A vacuum pot of 2.5 mm mild steel, 390 mm across outside, needs a threaded port in its side wall for a brass pipe tee with an ISO 7-1 R1/2 male taper thread (20.955 mm, pitch 1.814), 13 mm long. The port is welded in vacuum-tight, in an opening cut to suit it, with its axis square to the wall; the tee's collar stays 14 mm off the wall, and inside the pot a bucket passes 22 mm from it. A hand may push with 100 N on a valve lever whose tip is 74 mm out from the wall and 74 mm to one side, which bends and twists the port with 7.4 N m each.

The wall is far too thin to hold a pipe thread, so the port is a separate socket, turned from mild steel because it must weld to the pot.

A shoulder 30 mm across lies against the outside of the wall and sets the depth. A 27 mm spigot passes through and stands at least 3 mm proud inside, where the sealing weld can run round it on the vacuum side. That is well clear of the bucket.

The outer part is 9 mm high, which leaves 5 mm to the tee's collar, so the taper thread can tighten before the collar touches. With the 6 mm spigot the thread is 15 mm long, more than the tee's 13. At least 3 mm of steel surrounds it, and it is tapped after welding, so that heat can't distort it. The mouth is countersunk 0.5 mm to lead the tee in.

The model, in CadQuery:

```python
"""Manifold boss."""

import cadquery as cq

G12 = 20.955
BREAK = 0.5  # on edges that a hand meets
MANIFOLD_BOSS_D = 30
BOSS_H, SPIGOT_H, BOSS_STEP = 9, 6, 1.5
outside = MANIFOLD_BOSS_D
thread = G12

boss = (
    cq.Workplane("XY")
    .circle(outside / 2)
    .extrude(BOSS_H)
    .faces(">Z")
    .edges()
    .chamfer(BREAK)
    .faces("<Z")
    .workplane()
    .circle(outside / 2 - BOSS_STEP)
    .extrude(SPIGOT_H)
    .faces(">Z")
    .workplane()
    .cskHole(thread, thread + 2 * BREAK, 90)
)

result = boss
```
